On the control panel of a benchtop evaporator, a tinted window covers the displays. It is 80 × 80 × 1.5 mm with 1 mm corners and is glued to a flat plastic face. We want a frame that hides and protects the window's cut edge.

Measured from the window's centre, the digits and three keys lie within 27 mm to either side, 31 mm above and 35 mm below. All of that must stay visible and within reach of a finger. Buttons, a speed scale and the edge of the face surround the window, so keep the frame inside an 88 mm square on the same centre.

The only load is a hand that wipes across it with a damp cloth. It sits in a fume cupboard at room temperature, with an occasional splash. We need 1,500 a year, one per machine.

The frame must cover a cut edge and leave the displays clear. It is injection moulded in ABS, which gives a clean visible surface and crisp small steps at 1,500 a year.

It is 83 mm square and 2.7 mm high. A recess in the back, 80.4 mm square and 1.5 mm deep, takes the window with 0.2 mm of play a side. Outside the recess a foot 1.3 mm wide reaches the panel face, where it is glued. Above the window a 1.2 mm thick lip covers about 1.5 mm of its edge. The opening is about 77 mm square, so its edge lies some 38 mm from the centre, beyond the keys at 35 mm.

The mould parts at the back, and a single core forms both recess and opening. For this the inner faces have 2° of draft and the outer ones 3°, all narrowing toward the front. Acetone would mark the ABS, which I accept for a trim part.

CAD program (build123d, mm):

```python
"""Bezel."""

from itertools import pairwise
from math import acos, hypot, sin, tan
from build123d import *

def corners(x, y): return [(-x, -y), (x, -y), (x, y), (-x, y)]


BEZEL = 83
BEZEL_W = 3
BEZEL_H = 2.7
WINDOW = 80
WINDOW_T = 1.5
CUT = Mode.SUBTRACT


def rounded(points):
    """Corners (x, y, radius) become arcs (x, y, mid x, mid y)."""
    out = []
    for k, point in enumerate(points):
        if len(point) != 3:
            out.append(tuple(point))
            continue
        p, r = Vector(*point[:2]), point[2]
        u, v = ((Vector(*points[j % len(points)][:2]) - p).normalized() for j in (k - 1, k + 1))
        half = acos(u.dot(v)) / 2
        a, m, b = p + u * (r / tan(half)), p + (u + v).normalized() * (r / sin(half) - r), p + v * (r / tan(half))
        if not out or hypot(a.X - out[-1][0], a.Y - out[-1][1]) > 1e-6:
            out.append((a.X, a.Y))
        out.append((b.X, b.Y, m.X, m.Y))
    return out


def outline(points):
    points = rounded(points)
    return Face(Wire([Edge.make_three_point_arc(a[:2], b[2:], b[:2]) if len(b) == 4 else Edge.make_line(a[:2], b[:2])
                      for a, b in pairwise(points + [points[0][:2]]) if hypot(a[0] - b[0], a[1] - b[1]) > 1e-6]))


def prism(face, plane, length, taper=0):
    with BuildPart() as body:
        with BuildSketch(plane):
            add(face)
        extrude(amount=length, dir=plane.z_dir, taper=taper)
    return body.part


def oblong(size, grow=0):
    w, h, r = size
    return outline([(x, y, r + grow) for x, y in corners(w / 2 + grow, h / 2 + grow)])


with BuildPart() as frame:
    add(prism(oblong((BEZEL, BEZEL, 1.5)), Plane.XY, BEZEL_H, 3))
    add(prism(oblong((WINDOW + 0.4, WINDOW + 0.4, 0.5)), Plane.XY, WINDOW_T, 2), mode=CUT)
    add(prism(oblong((BEZEL - 2 * BEZEL_W, BEZEL - 2 * BEZEL_W, 0.5)), Plane.XY, BEZEL_H, 2), mode=CUT)

result = frame.part
```
